Behind a robot's chest window, an infrared sensor looks out for a waving hand. Light thrown back by the window itself must not get from its sender to its receiver.
- Sensor: 2.35 × 3.95 mm, 1.35 mm high, on a small board of 9.6 × 8 mm.
- Sender and receiver lie 1.35 mm to either side of its centre, along the long side.
- The window is 1.4 mm of tinted polycarbonate. Its inner face is 2.4 mm above the board. Board and window may stray by a tenth or two.
- Both need a free view of 45° all round.
- Indoor use; 20,000 a year.

Any gap at the window would let light across, so the part has to touch it whatever the tolerances do. That calls for something soft and opaque: black TPE, injection moulded. Its colour must be carbon black, for many black dyes let infrared through.

It is 2.75 mm high in a space of 2.4 mm, so the window squeezes it by 0.35 mm and closes the gap. A pocket of the sensor's own size fits over it and locates the boot. The walls round it are 1.3 mm thick, and their foot is glued to the board.

Two separate round wells lead up from sender and receiver, with a web between them that stops the light from the window's inner face. They widen from 1.5 to 2.1 mm. When squeezed they are 1.05 mm deep, so the edge lies 1.05 mm out and 1.05 mm up from the centre, which is 45°. At the window the web is still 0.6 mm thick.

As drawn, the boot misses two needs. Where the gap strays to 2.6 mm, the wells are 1.25 mm deep and the view is only 40°. And the window's outer face throws light back too: what leaves the sender at 37° enters the window 0.57 mm before the middle, clear of the web, and comes out as far beyond it, on its way to the receiver.

No boot alone cures them. Wells that keep the 45° at 2.6 mm would have to widen to 2.5 mm, which leaves a web of only 0.2 mm, too thin to stand up to the squeeze. And 37° lies within the free view that both need, so a boot that stops this light cuts the view.

The cure changes the window and the gap that the brief gives, so the lead engineer must decide on it before the boot is made: the window thinned from inside to 0.5 mm over the boot, in a recess of 6 × 7.6 mm, the sensor's board raised by 1.25 mm and the boot lowered to 2.35 mm, with wells that widen to only 1.8 mm. The gap is then 2.4 + 0.9 − 1.25 = 2.05 mm, and 2.25 mm at most, where the wells are 0.9 mm deep and keep the 45°. The web is then 0.9 mm thick at the window. However flat light enters there, it gets no more than 0.83 mm along inside before it is back at the inner face, so the web stops it at any gap.

The three changes only work together: under the present window the lower boot would end 0.05 mm short and let the inner face's light across as well. So none of them is in the model yet, and its boot stays 2.75 mm high, with wells that widen to 2.1 mm.

CAD program (OpenSCAD, mm):

```openscad
// Sensor boot. It fits over the gesture sensor and keeps the light that the window throws back from its receiver.

$fn = 96;
eps = 0.001;

SENSOR = [2.35, 3.95, 1.35];
SENSOR_EYE_Y = 1.35;
// squeezed to 2.4 between board and window; its wells open to 45 degrees all round
BOOT = [5, 6.6];
BOOT_H = 2.75;
BOOT_WELL = [1.5, 2.1];
BOOT_R = 1.5;
BOOT_TAPER = 1;

module body() {
    hull()
        for (x = [-1, 1], y = [-1, 1])
            translate([x * (BOOT[0] / 2 - BOOT_R), y * (BOOT[1] / 2 - BOOT_R), 0])
                cylinder(h = BOOT_H, r1 = BOOT_R, r2 = BOOT_R - BOOT_H * tan(BOOT_TAPER));
}

module well() {
    depth = BOOT_H - SENSOR[2];
    flare = eps * (BOOT_WELL[1] - BOOT_WELL[0]) / 2 / depth;
    translate([0, 0, -eps])
        cylinder(h = depth + 2 * eps, r1 = BOOT_WELL[0] / 2 - flare, r2 = BOOT_WELL[1] / 2 + flare);
}

difference() {
    body();
    translate([-SENSOR[0] / 2, -SENSOR[1] / 2, -eps])
        cube([SENSOR[0], SENSOR[1], SENSOR[2] + eps]);
    for (side = [-1, 1])  // sender and receiver
        translate([0, side * SENSOR_EYE_Y, SENSOR[2]])
            well();
}
```
